A vacuum gripper's hollow body is closed at both ends by flat blocks. Each joint must hold up to 0.8 bar of vacuum and open again for cleaning.

Datum: centre of the body's end face.
- The body's end is 250 x 46 mm, sawn, with 3 to 4 mm outer walls and several chambers open to the end.
- The block is 252 x 48 mm. A recess of 222 x 20 mm, corners R6, in its face joins the chambers, and this passage must stay free.
- Eight M5 screws clamp the joint, at 24 and 119 mm either side of the centre and 17 mm above and below it. Each enters the body in the middle of a 10 x 10 mm land, with open chamber beside it.
- The seal must not stand out past the body.
- Air with cardboard dust and traces of oil from the compressor.
- Two per gripper: 600 a year.

Both faces are flat, so a flat gasket will do, and neither piece needs a groove. I cut it from 1 mm NBR sheet, which stands oily air, on a steel-rule die. The die is cheap and cuts outline, opening and holes in one stroke.

The outline is 248 x 44 mm with R1 corners, 1 mm inside the body's edge all round. At the body's own 250 x 46 mm it would stand out by up to about 0.6 mm along the walls: squeezed by 15 % on a 4 mm wall, the rubber swells outwards by 0.15 x 4 / 0.85 / 2 = 0.35 mm, and the holes let the sheet shift by 0.25 mm. The smaller outline still leaves 2 mm of rubber on the thinnest walls. The opening repeats the block's recess, 222 x 20 mm with R6 corners, and leaves the passage free. Around it lies a band 12 mm wide along the long sides and 13 mm at the ends.

Only what lies on the body's walls and lands is clamped and seals; the rest of the band hangs over the open chambers. The eight 5.5 mm holes lie on the lands, with 2.25 mm of clamped rubber between each hole and the chambers, so air can't creep in along the screws. The screws squeeze the sheet to about 0.85 mm. That 15 % takes up the saw marks on the body's end.

The model, in CadQuery:

```python
"""Gripper gasket."""

import cadquery as cq

CLEAR = {3: 3.4, 4: 4.5, 5: 5.5, 6: 6.6, 8: 9, 10: 11, 12: 13.5, 16: 17.5}
PROFILE_W = 250
PROFILE_H = 46
GASKET_T = 1
GASKET_INSET = 1  # from the body's edge, as room for the squeezed rubber to swell and shift
CUP_PITCH = (41, 48)


def corners(x, y):
    return [(a * x, b * y) for a, b in ((1, 1), (-1, 1), (-1, -1), (1, -1))]


PROFILE_SCREWS = [(y, z - PROFILE_H / 2) for across in (PROFILE_W / 2 - 6, CUP_PITCH[1] / 2) for y, z in corners(across, PROFILE_H / 2 - 6)]
MANIFOLD = (PROFILE_W - 28, 20)

manifold = cq.Workplane("XY").rect(*MANIFOLD).extrude(GASKET_T).edges("|Z").fillet(6)
screws = (
    cq.Workplane("XY")
    .pushPoints([(y, z + PROFILE_H / 2) for y, z in PROFILE_SCREWS])
    .circle(CLEAR[5] / 2)
    .extrude(GASKET_T)
)

gasket = (
    cq.Workplane("XY")
    .rect(PROFILE_W - 2 * GASKET_INSET, PROFILE_H - 2 * GASKET_INSET)
    .extrude(GASKET_T)
    .edges("|Z")
    .fillet(1)
    .cut(manifold)
    .cut(screws)
)

result = gasket
```
